- Joins a drone's leg to the skid that it lands on, at a right angle. Skids wear and bend, so they must be changeable on location.
- Datum: where the leg's axis meets the skid's axis.
- Leg: tube, 25 mm outside, ending 13 mm above the skid's axis. A 3.4 mm hole crosses it 28 mm above that axis, parallel to the skid.
- Skid: tube, 18 mm outside, running through, with a 26 mm rubber cap pressed on each end. A 3.1 mm hole crosses it 22 mm from the leg's axis, square to both tubes.
- The leg leans 28° from vertical, about the skid's axis. In a hard landing, 460 N acts upward on a skid end, 236 mm from the leg. One end may touch first.
- 20 a year; wet grass and grit.

If one skid end touches first, the joint takes 460 N x 236 mm = 109 N m. Welding would soften the tubes and make the skid permanent, so I mill a tee from 6061 with a bore for each tube.

The leg's sleeve is 29 mm outside and 25.05 mm inside, with the tube seated 29 mm deep. At the bolt holes about 900 mm³ of section remains, so the worst moment gives about 120 MPa. Flats 28 mm apart seat the head and nut of an M3 cross bolt. Because the leg leans, 460 N x sin 28° x 236 mm = 51 N m also twists the tee round the leg. The bending presses the tube on both ends of its seat with at least 3.3 kN, whose friction, at 0.15, takes 12 N m. The bolt takes the other 39 N m and bears on the sleeve's holes at about 330 MPa; 6061 stands about 390 MPa there.

The skid runs in an 18.1 mm bore through a 64 mm barrel, which spreads the load along the tube. A 3 mm dowel, pressed into a 2.98 mm reamed hole, stops it from sliding or turning; drive it out, pull off one end cap, and the skid slides free. The dowel lies across the barrel, near the skid's neutral plane, where its hole costs little strength. About 4 mm of metal separates the two bores.

CAD program (FreeCAD, mm):

```python
"""Foot tee."""

import math
import FreeCAD as App
import Part
from FreeCAD import Vector

CLEAR = {2.5: 2.9, 3: 3.4, 4: 4.5, 5: 5.5, 6: 6.4, 6.35: 6.6}
LEAD_IN = 0.4
BOND = 0.1  # play of the skid in its bore; the dowel holds it, with no adhesive
TUBE_SEAT = 25.05
SKID_D = 18
SKID_PIN_X = 22
LEG_END = 13
TEE_BOLT_Z = 28
FOOT_TEE_H, FOOT_TEE_L, FOOT_BARREL, FOOT_SLEEVE, FOOT_FLATS = 42, 64, 22, 29, 28
STOP_HOLE = 2.98
X, Y, Z = Vector(1, 0, 0), Vector(0, 1, 0), Vector(0, 0, 1)


def polar(r, angle):
    return r * math.cos(math.radians(angle)), r * math.sin(math.radians(angle))


def tangent(r, point, side):
    """Where a line from the point touches the circle of radius r about the origin."""
    return polar(r, math.degrees(math.atan2(point[1], point[0]) + side * math.acos(r / math.hypot(*point))))


def rod(at, along, d, length):
    return Part.makeCylinder(d / 2, length, Vector(*at), along)


def drill(shape, at, along, d, depth):
    return shape.cut(rod(at, along, d, depth))


def seat(shape, at, along, d, depth, through=False):
    """A fitted bore with a lead-in at its mouth, or at both."""
    shape = drill(shape, at, along, d, depth)
    mouths = [(Vector(*at), along)]
    if through:
        mouths.append((Vector(*at) + along * depth, along * -1))
    for origin, direction in mouths:
        shape = shape.cut(Part.makeCone(d / 2 + LEAD_IN, d / 2, LEAD_IN, origin, direction))
    return shape


r, neck = FOOT_SLEEVE / 2, LEG_END - 1
touch = tangent(FOOT_BARREL / 2, (r, neck), -1)

p = rod((-FOOT_TEE_L / 2, 0, 0), X, FOOT_BARREL, FOOT_TEE_L)

points = [touch, (r, neck), (-r, neck), (-touch[0], touch[1]), touch]
web = Part.Face(Part.makePolygon([Vector(-FOOT_FLATS / 2, y, z) for y, z in points]))
p = p.fuse(web.extrude(X * FOOT_FLATS)).removeSplitter()

sleeve = rod((0, 0, neck), Z, FOOT_SLEEVE, FOOT_TEE_H - neck)
flats = Part.makeBox(FOOT_FLATS, 2 * FOOT_SLEEVE, FOOT_TEE_H - neck,
                     Vector(-FOOT_FLATS / 2, -FOOT_SLEEVE, neck))
p = p.fuse(sleeve.common(flats)).removeSplitter()

p = seat(p, (0, 0, FOOT_TEE_H), Z * -1, TUBE_SEAT, FOOT_TEE_H - LEG_END)
p = seat(p, (-FOOT_TEE_L / 2, 0, 0), X, SKID_D + BOND, FOOT_TEE_L, True)
p = drill(p, (-r, 0, TEE_BOLT_Z), X, CLEAR[3], FOOT_SLEEVE)
p = drill(p, (SKID_PIN_X, -r, 0), Y, STOP_HOLE, FOOT_SLEEVE)

result = p
Part.show(result)
```
